A toy robot wears a belt buckle in the shape of a thick metal roll, low on its front. It is decoration only, but children will pick at its edges, so it has to stay on.

- It sits on a flat, upright plastic face about 27 mm wide, narrower toward its lower end. Nothing stands in the way to the left or right.
- The face has two 3.12 mm holes, 22 mm apart on a level line, through a wall 1.6 mm thick. Take the point midway between them as the datum.
- The chest's lower edge crosses the whole face 12.1 mm above the datum and stands up to 2.9 mm proud of it. A higher raised block begins at 12.6 mm. The face ends about 12 mm below it.
- It should look like polished metal from the front and sides.
- Indoor use; 200,000 a year.

ABS moulds crisply and takes paint well, so the buckle is injection moulded and sprayed silver. Its back is masked, because cement holds on bare ABS and not on paint.

A base plate 2.5 mm thick and about 27.5 mm across at its widest reaches the face's edges. It runs from 7.2 mm below the datum to 11.3 mm above, 0.8 mm clear of the chest's edge. Two 3 mm pegs, 2.4 mm long, pass through the wall. They locate the buckle and give the cement a hold that a fingernail can't peel.

The roll is 12 mm in diameter and about 17 mm long, with a thicker band in the middle, and stands 9.1 mm off the face. Solid, it would sink as it cooled, so it is hollowed from behind. That leaves about 1.6 mm of wall round the roll, 2.3 mm under the band and 1.7 mm at the ends. The hollow opens straight to the back and needs no slide.

The model, in build123d:

```python
"""Buckle. z = 0 is its back; y is the height over the robot's floor, and the datum between the pegs lies at (0, 157.5)."""

import math
from build123d import *

DRAFT, PIN_DRAFT = 1.5, 0.7
SEAM = 0.1  # a pad's base unless told; the buckle's is 0


def tan(degrees):
    return math.tan(math.radians(degrees))


def both_sides(half):
    """An outline from its right half, given from bottom to top."""
    half = [(*c, *(0, 1)[len(c) - 2:]) for c in half]
    left = [(-c[0], c[1], c[2], half[max(i - 1, 0)][3]) for i, c in enumerate(half) if c[0]]
    return half + left[::-1]


def oblong(x0, x1, y0, y1, r=0):
    return [(x0, y0, r), (x1, y0, r), (x1, y1, r), (x0, y1, r)]


def rim(points, radii):
    """A closed wire through the points, each corner rounded."""
    ends = []
    for i, (p, r) in enumerate(zip(points, radii)):
        a, b = points[i - 1] - p, points[(i + 1) % len(points)] - p
        if not r:
            ends.append((p, None, p))
            continue
        half = math.radians(a.get_angle(b)) / 2
        room = [v.length * (0.48 if radii[j % len(points)] else 0.95) for v, j in ((a, i - 1), (b, i + 1))]
        run = min(r / math.tan(half), *room)
        bulge = run * math.tan(half) * (1 / math.sin(half) - 1)
        a, b = a.normalized(), b.normalized()
        ends.append((p + a * run, p + (a + b).normalized() * bulge, p + b * run))
    edges = []
    for i, (start, middle, end) in enumerate(ends):
        if middle is not None:
            edges.append(Edge.make_three_point_arc(start, middle, end))
        edges.append(Edge.make_line(end, ends[(i + 1) % len(ends)][0]))
    return Wire(edges)


def level(outline, z, inset=0.0, run=0.0, slope=0.0, tilt=(0, 0), foot=0.0):
    """The outline at height z, drawn in by inset, by each side's share of run, and by the draft's slope above foot."""
    cs = [(*c, *(0, 1)[len(c) - 2:]) for c in outline]
    hand = math.copysign(1, sum(a[0] * b[1] - b[0] * a[1] for a, b in zip(cs, cs[1:] + cs[:1])))
    sides = []
    for a, b in zip(cs, cs[1:] + cs[:1]):
        length = math.dist(a[:2], b[:2])
        nx, ny, depth = hand * (a[1] - b[1]) / length, hand * (b[0] - a[0]) / length, inset + a[3] * run + slope * (z - foot)
        sides.append((nx - slope * tilt[0], ny - slope * tilt[1], nx * a[0] + ny * a[1] + depth, depth))
    points, radii = [], []
    for c, (a, b, e, d0), (p, q, f, d1) in zip(cs, sides[-1:] + sides, sides):
        det = a * q - b * p
        x, y = (e * q - b * f) / det, (a * f - e * p) / det
        points.append(Vector(x, y, z + tilt[0] * x + tilt[1] * y))
        radii.append(c[2] and max(c[2] - math.copysign(1, det * hand) * min(d0, d1), 0.4))
    return rim(points, radii)


def pad(outline, top, edge=None, wall=0.0, full=0, base=SEAM, draft=DRAFT, tilt=(0, 0)):
    """The outline raised from base to top with draft. edge (rise, run) bevels the top edge, or rounds it if full is 2 (an ellipse) or more.
    With a wall, it is the room inside, open at the base. tilt slopes the top."""
    at = dict(inset=wall, slope=tan(draft), foot=base)
    wires, top = [level(outline, base - (wall > 0), **at)], top - wall
    if not edge:
        return Solid.make_loft(wires + [level(outline, top, tilt=tilt, **at)], ruled=True)
    rise, run = (max(e - wall * (1 if full else 0.6), 0.3) for e in edge)
    if not full:
        return Solid.make_loft(wires + [level(outline, top - rise, tilt=tilt, **at), level(outline, top, run=run, tilt=tilt, **at)], ruled=True)
    arc = []
    for k in range(7):
        c, s = math.cos(k * math.pi / 12.6), math.sin(k * math.pi / 12.6)
        size = (c ** full + s ** full) ** (-1 / full)
        arc.append(level(outline, top - rise * (1 - (s * size if k < 6 else 1)), run=run * (1 - c * size), tilt=tilt, **at))
    faces = [*Solid.make_loft(wires + arc[:1], ruled=True).faces()[:-2], *Solid.make_loft(arc).faces()[:-2], Face(wires[0]), Face(arc[-1])]
    return Solid(Shell(faces))


def prism(outline, z0, z1, draft=0.0, inset=0.0):
    """The outline, true at z0, run up or down to z1; with draft it narrows on the way."""
    if not draft:
        return Solid.extrude(Face(level(outline, z0, inset)), (0, 0, z1 - z0))
    return Solid.make_loft([level(outline, z0, inset), level(outline, z1, inset + tan(draft) * abs(z1 - z0))], ruled=True)


def turned(profile, at=(0, 0), on=Plane.XY):
    """The profile (radius, height, corner radius) turned about the plane's normal through at."""
    face = Face(rim([Vector(c[0], 0, c[1]) for c in profile], [c[2] if len(c) > 2 else 0 for c in profile]))
    return Solid.revolve(face, 360, Axis.Z).moved(on.location * Pos(*at) * Rot(0, 0, 37))


def peg(d, z0, z1, at=(0, 0), draft=PIN_DRAFT, bore=0.0, on=Plane.XY):
    """A round peg, d across at z0 and narrower by its draft at z1; a tube if it has a bore, which leans the other way."""
    lean = tan(draft) * abs(z1 - z0)
    return turned([(bore / 2, z0), (d / 2, z0), (d / 2 - lean, z1), (bore and bore / 2 + lean, z1)], at, on)


ALONG_X = Plane(origin=(0, 0, 0), x_dir=(0, 1, 0), z_dir=(1, 0, 0))
TRIM_PEG_D = 3
BUCKLE_ROLL = (160.6, 2.4)
BUCKLE_PEGS = ((-11, 157.5), (11, 157.5))

def roll(r, half):
    return turned([(0, -half - 0.2), (r, -half, 0.5), (r, half, 0.5), (0, half + 0.2)], BUCKLE_ROLL, ALONG_X) & prism(oblong(-20, 20, 150, 172), 2.4, 12)

with BuildPart() as buckle:
    add(pad(both_sides([(5.3, 150.3, 0.5), (5.3, 154.4), (14, 154.8, 0.8), (10.3, 168.8, 0.8), (7.6, 168.8), (7, 167)]), 2.5, (0.5, 0.4), base=0))
    add([roll(6, 8.4), roll(6.7, 4.8) & prism(oblong(-9, 9, 155.2, 163.2), 0, 12, 2)])
    add(turned([(0, -6.9), (4.4, -6.7), (4.4, 6.7), (0, 6.9)], BUCKLE_ROLL, ALONG_X).fuse(prism(oblong(-6.9, 6.9, 156.1, 165.1), -1, 2.4)), mode=Mode.SUBTRACT)
    add([peg(TRIM_PEG_D, 0.5, -2.4, p, 0) for p in BUCKLE_PEGS])

result = buckle.part
```
